Design the rod that links a servo to an elevon on a model aircraft. It lies in the open above the wing, in damp and grass.

Zero is the centre of the hole in the servo's arm. The arm is 2 mm thick, the hole 1.8 mm in diameter, and its axis lies along the span. At the other end a swivelling barrel, 4.5 mm in diameter, has a 1.7 mm cross hole and a set screw that clamps whatever passes through it. The barrel is 121.6 mm aft of zero, and its cross hole lies 4 mm to the side of the arm's mid-plane.

The servo pushes and pulls with up to 20 N. The length must be adjustable at the barrel. The rod must not come out of the arm in flight, and there is no room for a separate fastener there. Two per aircraft make 4000 a year.

Buckling sets the diameter. A 1.6 mm steel wire, 121.6 mm between its ends, buckles at π² x 190,000 x 0.322 / 121.6² = 41 N, against 20 N of push. A 1.2 mm wire would buckle at 13 N. Stainless spring steel keeps its shape and needs no plating.

At the servo the wire ends in a Z bend: it turns sideways, passes through the arm and runs on forward along its far side, so it can't slip out and needs no fastener. The bends have a 3 mm radius, gentle enough to push through the 1.8 mm hole with a slight squeeze. They leave 2 mm of straight wire between them, the arm's thickness, which makes the offset 8 mm.

The other end is straight and runs 5 mm past the barrel's centre, which leaves wire for adjustment. A wire bender straightens, bends and cuts the rod in one cycle.

CAD program (build123d, mm):

```python
"""Pushrod. From the barrel's end along -x, which is forward, to the Z bend that hooks through the servo arm at x = 0.

The long leg lies on the x axis, so the brief's zero, the centre of the arm's hole, is at z = 4.
"""

from build123d import *

SERVO_Y = 168
ARM = 27
WING_SERVO = (29, 13, 30)
HORN_X = 582
HORN_Y = 301
HORN_SEAT = 9
HORN_HOLE = (-11.5, 20)
WIRE_D = 1.6
WIRE_BEND = 3
LEVER_T = 2
STOPPER_HOLE_Z = 2.6
PIN_PLAY = 0.15
PUSHROD_OVER = 5
PUSHROD_HOOK = 6
LINK_OFF = PIN_PLAY + STOPPER_HOLE_Z
PUSHROD_X = HORN_X + LEVER_T / 2 + LINK_OFF
ARM_PIN, HORN_PIN = Vector(PUSHROD_X, SERVO_Y, WING_SERVO[1] / 2 + ARM), Vector(PUSHROD_X, HORN_Y + HORN_HOLE[0], HORN_SEAT + HORN_HOLE[1])
PUSHROD = (HORN_PIN - ARM_PIN).length
Z_OFFSET = LEVER_T + 2 * WIRE_BEND


def side(x):
    return Plane.YZ.offset(x)


def disc(plane, u, v, d):
    return plane * Pos(u, v) * Face(Wire.make_circle(d / 2))


with BuildPart() as part:
    with BuildLine(Plane.XZ) as path:
        FilletPolyline((PUSHROD + PUSHROD_OVER, 0), (0, 0), (0, Z_OFFSET), (-PUSHROD_HOOK, Z_OFFSET), radius=WIRE_BEND)
    sweep(disc(side(PUSHROD + PUSHROD_OVER), 0, 0, WIRE_D), path.line)

result = part.part
```
